Under each corner of a glovebox's stand, one part has to hold both a castor for moving the box and a levelling foot for setting it down. It sits beneath a mild steel rail, 40 x 40 x 2 mm; measured along the rail's centreline from its end, the foot's M16 stud stands at 25 mm and runs on up into the rail through a hole of 18 mm, and the castor's M16 stem, 15 mm long, stands at 160 mm under a swivel head 78 mm across, with its wheel trailing by 38 mm. Three castors may have to carry the loaded box, 210 kg or 2.1 kN each, on a laboratory floor, and 240 parts are needed a year.

Both threads sit in one plate, so their spacing of 135 mm is set at the drill and not by welding. It is S235, laser-cut, drilled and tapped M16 twice. It is powder coated only after it is welded to the rail, with both threads plugged.

At 15 mm thick it takes the castor's whole stem, 7.5 turns at a pitch of 2; the rail's own wall would give one. The trailing wheel bends the plate with 2.1 kN x 38 mm = 80 N m. Across the threaded hole the plate alone has (80 - 16) x 15² / 6 = 2400 mm³, so it sees about 33 MPa.

The 80 mm width backs the whole 78 mm head and leaves 20 mm on each side of the rail for a fillet weld. The 200 mm length starts level with the rail's end and runs 40 mm past the castor's axis, just beyond the head's radius of 39.

CAD program (CadQuery, mm):

```python
"""Corner plate. Takes a castor and a levelling foot

The origin is the middle of its underside; the rail lies on z = 15 and ends at y = 100.
CASTOR_Y and FOOT_Y count from the middle of the rail, which is STAND_D long.
"""

import cadquery as cq

STAND_D = 1000
CORNER_PLATE, CORNER_THREAD, CASTOR_Y, FOOT_Y = (80, 200, 15), 16, 340, 475
CORNER_Y = (STAND_D - CORNER_PLATE[1]) / 2

CORNER_HOLES = [(0, y - CORNER_Y) for y in (CASTOR_Y, FOOT_Y)]

width, length, thickness = CORNER_PLATE
result = (
    cq.Workplane("XY")
    .box(width, length, thickness, centered=(True, True, False))
    .edges("|Z")
    .fillet(10)
    .cut(
        cq.Workplane("XY")
        .pushPoints(CORNER_HOLES)
        .circle(CORNER_THREAD / 2)
        .extrude(thickness)
    )
)
```
